- Drives a small robot's wheel gear at 16:3 reduction.
- Gear: 80 teeth, module 0.5, 20 degrees, profile shift -0.3, thinned for 0.1 mm of backlash, centres 23.75 mm apart.
- Measured from the motor's flange face, the gear's teeth lie between 11.94 and 15.44 mm. A wheel plate turns at 15.94 mm.
- Shaft: 4 mm, ending at 15.46 mm, with a flat 0.3 mm deep centred at 7.26 mm. The motor's boss ends at 4 mm.
- Everything must pass through a 9 mm bore.
- Torque: 0.055 N m continuous, 0.128 in bursts, 0.245 once in a fault.
- No oil; lint about. The gear slides into mesh from the shaft's free end.
- Yearly need: 24.

The ratio and the mating gear fix 15 teeth of module 0.5. That few would be undercut at 20 degrees, so the profile is shifted out by 0.3, which also balances the gear's -0.3. The tip is 8.7 mm and passes the 9 mm bore.

Small teeth running dry need a hard skin, hence 16MnCr5: turned, hobbed, case-hardened, and the bore ground afterwards.

Only the outer part meshes, but the pinion is 11 mm long. The rest gives length for the bond on the shaft: 0.128 N m at 2 mm radius is 64 N over about 120 mm², or 0.5 MPa. It also holds an M2 set screw that bears on the flat and backs up the bond. The 4.02 mm bore leaves room for the compound and 1.26 mm of wall under the teeth. The teeth's free ends are chamfered so that the gear finds its way in.

The model, in build123d:

```python
"""Pinion. z = 0 on its end toward the motor, 4.46 mm from the motor's flange face; +z runs to the shaft's free end."""

import math
from build123d import *

EDGE = 0.3  # lead-in chamfers
MODULE = 0.5
PRESSURE_ANGLE = 20
PROFILE_SHIFT = 0.3  # outward on the pinion, against undercut, and inward on the gear
PINION_TEETH, PINION_TIP = 15, 8.7
PINION_W = 11
PINION_PLAY = 0.02  # for the retaining compound that carries the torque
SET_SCREW_D = 2
SET_SCREW_Z = 2.8
SHAFT_D = 4  # the motor's standard shaft


def polar(r, degrees):
    return r * math.cos(math.radians(degrees)), r * math.sin(math.radians(degrees))


def teeth_sketch(teeth, shift, tip_d, backlash=0):
    """Involute teeth, the first centred on +x."""
    alpha = math.radians(PRESSURE_ANGLE)
    base_r = MODULE * teeth / 2 * math.cos(alpha)
    root_r, tip_r = MODULE * (teeth / 2 - 1.25 + shift), tip_d / 2
    foot_r = max(root_r, base_r)

    def half_tooth(r):
        phi = math.acos(min(base_r / r, 1))
        return math.degrees((math.pi / 2 + 2 * shift * math.tan(alpha) - backlash / MODULE) / teeth + math.tan(alpha) - alpha - math.tan(phi) + phi)

    pitch = 360 / teeth
    with BuildSketch() as wheel:
        with BuildLine():
            for a in (pitch * k for k in range(teeth)):
                for side in (-1, 1):
                    if foot_r > root_r:
                        Line(*[polar(r, a + side * half_tooth(r)) for r in (root_r, foot_r)])
                    ThreePointArc(*[polar(r, a + side * half_tooth(r)) for r in (foot_r, (foot_r + tip_r) / 2, tip_r)])
                CenterArc((0, 0), tip_r, a - half_tooth(tip_r), 2 * half_tooth(tip_r))
                CenterArc((0, 0), root_r, a + half_tooth(root_r), pitch - 2 * half_tooth(root_r))
        make_face()
    return wheel.sketch


def half_section(points):
    """The half section of a round piece, from (diameter, z) pairs."""
    with BuildSketch(Plane.XZ) as section:
        with BuildLine():
            Polyline(*[(d / 2, z) for d, z in points], close=True)
        make_face()
    return section.sketch


def rims(part, d, *levels):
    """The circular edges of one diameter at these heights."""
    return [e for e in part.edges().filter_by(GeomType.CIRCLE) if abs(2 * e.radius - d) < 1e-3 and any(abs(e.arc_center.Z - z) < 1e-3 for z in levels)]


bore = SHAFT_D + PINION_PLAY
with BuildPart() as pinion:
    extrude(teeth_sketch(PINION_TEETH, PROFILE_SHIFT, PINION_TIP), PINION_W, dir=(0, 0, 1))
    Hole(bore / 2)
    chamfer(rims(pinion, bore, 0), EDGE)
    with Locations(Plane((PINION_TIP / 2, 0, SET_SCREW_Z), z_dir=(1, 0, 0))):
        Hole(SET_SCREW_D / 2, PINION_TIP / 2)  # tapped M2
    # The outer ends of the teeth are chamfered: the gear slides into mesh from there.
    revolve(half_section([(PINION_TIP - 4 * EDGE, PINION_W + EDGE), (PINION_TIP + 2 * EDGE, PINION_W + EDGE), (PINION_TIP + 2 * EDGE, PINION_W - 2 * EDGE)]), Axis.Z, mode=Mode.SUBTRACT)

result = pinion.part
```
